A gear is wanted for the outer end of each scrubbing roller on a pool robot, 40,000 a year. It turns the roller's shaft and also carries that end in the side frame.

Datum: the inner face of the driving gear, on the roller's axis, outward positive. The driver has 15 teeth, module 2, 20 degrees, is 7.2 mm wide and stands 30 mm away; the mesh has 0.4 mm of backlash, shared equally. The shaft is 7.938 mm hexagon bar, ending at +7.1. The frame holds an HDPE bush with a 14.3 mm bore, from -8.2 to -1. The roller's end is at -8.5. A wheel's web passes at +9 and may come 0.9 mm nearer. For service, shaft and gear must pull outward together through the bush.

A jammed roller puts 2.1 N m on the gear. Normal speed is 57 rpm, in sandy water without grease.

Thirty millimetres between centres and a 15-tooth driver give 15 teeth here. Acetal serves for both teeth and journal, since it runs wet on HDPE.

A jam puts 2.1 / 0.015 = 140 N on the teeth. Teeth with sharp roots would be too weak for that: the roots would be only 2.8 mm thick, and the push can act 4.2 mm above them. Over a 7.4 mm face that is about 6 x 140 x 4.2 / (7.4 x 2.8 x 2.8) = 61 MPa, before the sharp corner adds its share, and acetal yields near 65 MPa. So the roots are rounded to 0.8 mm, which the driver's tips clear. The weakest section is then 3.0 mm thick and 3.7 mm below the push, and sees 6 x 140 x 3.7 / (7.4 x 3.0 x 3.0) = 47 MPa, which acetal stands as an occasional peak. The face ends at +7.4, clear of the wheel even when that floats in.

The hub reaches 7.7 mm inward as a journal, 14 mm at the gear and slightly smaller at its end. It stops 0.8 mm short of the roller. Being thicker than the hexagon's corners, it leaves the bush free for the shaft to follow it out.

The hexagonal bore is 0.06 mm under the bar, so the gear grips and comes away with the shaft. Along the journal the bore opens slightly, with a 45 degree lead-in, so the grip ends 2.9 mm in from the gear. Up to there pressing swells the running surface by less than 0.06 mm, which the bush's 0.3 mm of play takes up.

The part in CadQuery (millimetres):

```python
"""Roller gear. Its long hub is the roller's outer journal."""

import math
import cadquery as cq

MODULE = 2
BACKLASH = 0.4
ROOT_R = 0.8      # sharp roots would come near yield when the roller jams
PINION_W = 7.4
PINION_TEETH = 15
LOW_GEAR_X = 138
ROLLER_X1 = 129.5
JOURNAL_D = 14
HEX_AF = 7.938


def polar(r, degrees):
    return r * math.cos(math.radians(degrees)), r * math.sin(math.radians(degrees))


def toothed_disc(teeth, width):
    """Involute teeth, 20 degrees, each thinned by half the backlash, with rounded roots; one tooth points along x."""
    pitch = MODULE * teeth / 2
    base, tip, root = pitch * math.cos(math.radians(20)), pitch + MODULE, pitch - 1.25 * MODULE
    start = max(base, root)
    middle = (start + tip) / 2

    def involute(r):
        return math.tan(math.acos(base / r)) - math.acos(base / r)

    def point(r, side, k):
        half = (math.pi * MODULE - BACKLASH) / 4 / pitch + involute(pitch) - involute(max(r, base))
        return polar(r, 360 * k / teeth + side * math.degrees(half))

    profile = cq.Workplane("XY").moveTo(*point(root, -1, 0))
    for k in range(teeth):
        if start > root:
            profile = profile.lineTo(*point(start, -1, k))
        profile = (
            profile.threePointArc(point(middle, -1, k), point(tip, -1, k))
            .lineTo(*point(tip, 1, k))
            .threePointArc(point(middle, 1, k), point(start, 1, k))
        )
        if start > root:
            profile = profile.lineTo(*point(root, 1, k))
        if k < teeth - 1:
            profile = profile.lineTo(*point(root, -1, k + 1))

    return (
        profile.close()
        .extrude(width)
        .edges("|Z")
        .filter(lambda e: math.hypot(e.Center().x, e.Center().y) < root + 0.01)
        .fillet(ROOT_R)
    )


def webbed_gear(teeth, width):
    """Rim, web and hub of even thickness."""
    rim = MODULE * teeth / 2 - 5.2
    gear = toothed_disc(teeth, width)
    for face, floor in ((0, width / 2 - 1.4), (width, width / 2 + 1.4)):
        pocket = (
            cq.Workplane("XZ")
            .polyline([(6.3, face), (rim, face), (rim - 0.1, floor), (6.4, floor)])
            .close()
            .revolve(360, (0, 0, 0), (0, 1, 0))
        )
        gear = gear.cut(pocket)
    return gear


def hexagon(af):
    return [polar(af / math.sqrt(3), 60 * k) for k in range(6)]


hub = LOW_GEAR_X - ROLLER_X1 - 0.8
hex_af = HEX_AF - 0.06

journal = (
    cq.Workplane("XZ")
    .polyline([
        (0, -hub),
        (JOURNAL_D / 2 - 0.55, -hub),
        (JOURNAL_D / 2 - 0.07, 0.5 - hub),
        (JOURNAL_D / 2, 0),
        (JOURNAL_D / 2 + 0.03, PINION_W / 2),
        (0, PINION_W / 2),
    ])
    .close()
    .revolve(360, (0, 0, 0), (0, 1, 0))
)

# The hexagon is straight through the gear and widens down the journal
bore = cq.Workplane("XY").polyline(hexagon(hex_af)).close().extrude(PINION_W)
drafted_bore = (
    cq.Workplane("XY")
    .polyline(hexagon(hex_af))
    .close()
    .workplane(offset=-hub)
    .polyline(hexagon(hex_af + 2 * hub * math.tan(math.radians(0.6))))
    .close()
    .loft(ruled=True)
)
lead_in = cq.Solid.makeCone(HEX_AF / 2 + 1, HEX_AF / 2 + 1 - 1.2, 1.2, cq.Vector(0, 0, -hub), cq.Vector(0, 0, 1))

result = (
    webbed_gear(PINION_TEETH, PINION_W)
    .union(journal)
    .cut(bore)
    .cut(drafted_bore)
    .cut(cq.Workplane(obj=lead_in))
)
```
